- Connects a counterbalance cylinder's rod to a pin in a robot's swinging arm.
- Pull: 24.7 kN in use, 37 kN when the safety valve opens.
- Datum: the pin's axis, at the middle of the eye's width.
- Bearing in the eye: spherical plain bearing, 55 mm outside, outer ring 20 mm wide, inner ring 35 mm wide. It must be held both ways and take grease.
- The eye swings in a slot 39 mm wide, with 46 mm of free radius round the pin. Toward the rod the slot is open, and its cheeks end 58 mm from the pin.
- Rod: 32 mm across, its end 81 mm from the pin; a M20 stud stands 30 mm out of it. The joint must not unscrew.
- A bellows collar grips the last 12 mm of the part on the rod's side, on a 48 mm diameter.
- Dust and spatter; 1,000 a year.

The part is a ring on a neck, a shape that wastes much bar, so it is sand-cast in ductile iron and bored.

The eye is 84 mm across and 32 mm wide. That leaves 3.5 mm each side in the slot and 4 mm to its floor. The 55 mm bore ends at a 49 mm shoulder, and a circlip groove lies on the other side of the outer ring, so the bearing cannot wander. An M6 hole with a 4 mm way brings grease.

The neck is 48 mm thick for the bellows. A 32 mm socket, 24 mm deep, centres the rod before the M20 thread begins, which keeps bending off the stud. An M6 set screw through the socket's wall locks the rod.

Toward the eye the neck narrows to 30 mm. This is the weakest place, as the thread still runs inside it: 37 kN / 393 mm² = 94 MPa, well within ductile iron.

The part in build123d (millimetres):

```python
"""Rod eye."""

import math
from functools import cache
from typing import NamedTuple
from build123d import *

PITCH = {3: 0.5, 4: 0.7, 5: 0.8, 6: 1, 8: 1.25, 10: 1.5, 12: 1.75, 16: 2, 20: 2.5, 24: 3}
TIGHT = 0.04
CIRCLIPS = {  # thickness, groove, its width, lugs, the ring's width, plier holes, gap
    15: (1, 14.3, 1.1, 3.6, 2.2, 1.7, 3.3), 17: (1, 16.2, 1.1, 3.8, 2.3, 1.7, 3.3),  # DIN 471
    32: (1.2, 33.7, 1.3, 5.4, 3.2, 2.5, 6.6), 55: (2, 58, 2.15, 6.8, 5, 2.5, 8), 72: (2.5, 75, 2.65, 7.8, 6.4, 3, 9.6),  # DIN 472
    30: (1.5, 29.2, 1.6, 0, 2.3, 0, 4), 50: (1.5, 49, 1.6, 0, 2.3, 0, 5)}  # snap rings WR
LEAD_IN = 1  # chamfer of milled seats


def spot(axis, at, level):
    """The point that lies at `level` along an axis, and at `at` across it."""
    u, v = at
    return Vector({"x": (level, u, v), "y": (u, level, v), "z": (u, v, level)}[axis])


def way(side):
    return spot(side[1], (0, 0), 1 if side[0] == "+" else -1)


def across(axis, level):
    return Pos(spot(axis, (0, 0), level)) * Location({"x": Plane.YZ, "y": Plane.XZ, "z": Plane.XY}[axis])


def polar(r, angle, centre=(0, 0)):
    return (centre[0] + r * math.cos(math.radians(angle)), centre[1] + r * math.sin(math.radians(angle)))


def outline(points):
    """A polygon; a third number rounds that corner."""
    corners = [Vector(p[0], p[1]) for p in points]
    bends = []
    for k, (p, corner) in enumerate(zip(points, corners)):
        back, on = (corners[k - 1] - corner).normalized(), (corners[(k + 1) % len(corners)] - corner).normalized()
        r, half = p[2] if len(p) > 2 else 0, math.radians(back.get_angle(on)) / 2
        bends.append((corner + back * (r / math.tan(half)), corner + (back + on).normalized() * (r / math.sin(half) - r), corner + on * (r / math.tan(half))) if r else (corner,))
    edges = []
    for bend, following in zip(bends, bends[1:] + bends[:1]):
        edges += [Edge.make_three_point_arc(*bend)] if len(bend) > 1 else []
        edges.append(Edge.make_line(bend[-1], following[0]))
    face = Face(Wire(edges))
    return Sketch([face if face.normal_at().Z > 0 else -face])


def circle(d, at=(0, 0)):
    with BuildSketch() as sketch:
        with Locations(at):
            Circle(d / 2)
    return sketch.sketch


def slab(sketch, axis, a, b, mode=Mode.ADD, draft=0, edge=0):
    """Extrudes a sketch from a to b along an axis, with draft toward b, or with its rims rounded."""
    run = spot(axis, (0, 0), b - a).normalized()
    face = (across(axis, a) * sketch).face()
    face = face if face.normal_at().dot(run) > 0 else -face
    solid = extrude(face, abs(b - a), dir=run, taper=draft, mode=Mode.PRIVATE).solid()
    if edge:
        solid = solid.fillet(edge, [e for e in solid.edges() if abs((e @ 0.5 - e @ 0.25).dot(run)) < 1e-6])
    add(solid, mode=mode)


def disc(d, axis, a, b, at=(0, 0), mode=Mode.ADD, draft=0, edge=0):
    slab(circle(d, at), axis, a, b, mode, draft, edge)


def spun(profile, axis="z", at=(0, 0), mode=Mode.ADD):
    """Revolves (radius, level) corners about an axis."""
    origin, run = spot(axis, at, 0), way("+" + axis)
    out = way("-z") if axis == "x" else way("-x")
    revolve(Plane(origin, x_dir=out, z_dir=out.cross(run)) * outline(profile), Axis(origin, run), mode=mode)


class Pad(NamedTuple):
    """A round face of a casting that is cast with stock and milled flat."""
    point: Vector
    out: Vector
    d: float
    inner: float


class Seat(NamedTuple):
    """A bored seat with a lead-in; `cored` is the diameter that is open under its floor."""
    point: Vector
    out: Vector
    d: float
    depth: float
    cored: float
    above: float


class Groove(NamedTuple):
    """A circlip's groove in a seat; `point` lies level with its inner wall."""
    point: Vector
    out: Vector
    d: float
    width: float
    bore: float


class Holes(NamedTuple):
    """Drilled, reamed or tapped holes; `sink` is a counterbore's (diameter, depth)."""
    points: list
    out: Vector
    d: float
    depth: float
    pitch: float = 0
    through: bool = False
    sink: tuple = ()
    reamed: bool = False


def pad(side, level, d, inner=0, at=(0, 0)):
    return Pad(spot(side[1], at, level), way(side), d, inner)


def seat(side, level, d, depth, cored=0, at=(0, 0), above=0):
    return Seat(spot(side[1], at, level), way(side), d, depth, cored, above)


def drilled(side, level, points, d, depth, **more):
    return Holes([spot(side[1], p, level) for p in points], way(side), d, depth, **more)


def tapped(side, level, points, m, depth, through=False, pitch=0):
    return drilled(side, level, points, m, depth, pitch=pitch or PITCH[m], through=through)


def groove(side, level, bore, at=(0, 0)):
    return Groove(spot(side[1], at, level), way(side), *CIRCLIPS[bore][1:3], bore)


def slanted(axis, level, at, angle, m, depth):
    """A tapped hole across an axis, which opens toward `angle`."""
    return Holes([spot(axis, at, level)], spot(axis, polar(1, angle), 0), m, depth, PITCH[m])


def passage(holes, d, depth):
    """Tapped holes that go on through as drillings."""
    return [holes._replace(d=d, depth=depth, pitch=0, through=True), holes]


def cutters(feature):
    """The solids that a seat or a set of holes takes away."""
    if isinstance(feature, Pad):
        return []
    if isinstance(feature, Groove):
        return [Solid.make_cylinder(feature.d / 2, feature.width, Plane(feature.point, z_dir=feature.out))]
    r, deep = feature.d / 2, feature.depth
    if isinstance(feature, Seat):
        mouth = [(r + LEAD_IN, 0), (r, -LEAD_IN)] if not feature.above else [(r, feature.above)]
        steps, points = [(0, feature.above), *mouth, (r, -deep), (0, -deep)], [feature.point]
    else:
        over = 2 if feature.pitch or not feature.through else 0.5
        mouth = [(feature.sink[0] / 2, over), (feature.sink[0] / 2, -feature.sink[1]), (r, -feature.sink[1])] if feature.sink else [(r, over)]
        core, run_out = r - feature.pitch / 2, deep + 3 * feature.pitch
        foot = [(r, -deep), (core, -deep), (core, -run_out), (0, -run_out)] if feature.pitch else [(r, -deep), (0, -deep)]
        steps, points = [(0, over), *mouth, *([(r, -deep - 0.5), (0, -deep - 0.5)] if feature.through else foot)], feature.points
    tool = Solid.revolve(Face(Wire.make_polygon([(a, 0, b) for a, b in steps])), 360, Axis.Z)
    return [tool.moved(Location(Plane(p, z_dir=feature.out))) for p in points]


def machine(features):
    if tools := [tool for feature in features for tool in cutters(feature)]:
        add(tools, mode=Mode.SUBTRACT)


PIVOT_OD = 55
PIVOT_OUTER_W = 20
ROD_D = 32
ROD_EYE_R = 42
ROD_EYE_W = 16
NECK_L = 105
NECK_D = 48
ROD_SOCKET = 24
PIVOT_SHOULDER, PIVOT_CORE = 49, 44  # the bearing's outer ring lies between a shoulder and a circlip
ROD_NIPPLE = slanted("y", 0, polar(ROD_EYE_R, 140), 140, 6, 8)
ROD_LOCK = tapped("+y", NECK_D / 2, [(18 - NECK_L, 0)], 6, (NECK_D - ROD_D) / 2, True)  # the stud goes in with thread locker, and a set screw locks the eye on the rod
PIVOT_CUTS = [seat("-y", -ROD_EYE_W, PIVOT_OD - TIGHT, ROD_EYE_W + PIVOT_OUTER_W / 2, PIVOT_CORE), groove("-y", -PIVOT_OUTER_W / 2, PIVOT_OD),
              seat("+y", ROD_EYE_W, PIVOT_SHOULDER, ROD_EYE_W - PIVOT_OUTER_W / 2, PIVOT_SHOULDER)]
ROD_EYE_CUTS = [pad("-y", -ROD_EYE_W, 76, PIVOT_CORE - 2), pad("+y", ROD_EYE_W, 76, PIVOT_CORE - 2), *PIVOT_CUTS, ROD_LOCK,
                pad("-x", -NECK_L, NECK_D + 2), seat("-x", -NECK_L, ROD_D, ROD_SOCKET), tapped("-x", ROD_SOCKET - NECK_L, [(0, 0)], 20, 32), *passage(ROD_NIPPLE, 4, ROD_EYE_R - PIVOT_OD / 2)]


@cache
def rod_eye_body():
    with BuildPart() as body:
        spun([(0, -NECK_L), (NECK_D / 2, -NECK_L), (NECK_D / 2, -72, 10), (ROD_EYE_W - 1, -60, 10), (ROD_EYE_W - 1, -32), (0, -32)], "x")
        spun([(0, -ROD_EYE_W), (ROD_EYE_R - 1, -ROD_EYE_W, 3), (ROD_EYE_R, 0), (ROD_EYE_R - 1, ROD_EYE_W, 3), (0, ROD_EYE_W)], "y")
        disc(PIVOT_CORE, "y", -ROD_EYE_W, ROD_EYE_W, mode=Mode.SUBTRACT)
    return body.part


body = rod_eye_body()
room = None
cuts = ROD_EYE_CUTS

with BuildPart() as piece:
    add(body)
    if room:
        add(room, mode=Mode.SUBTRACT)
    machine(cuts)

result = piece.part
```
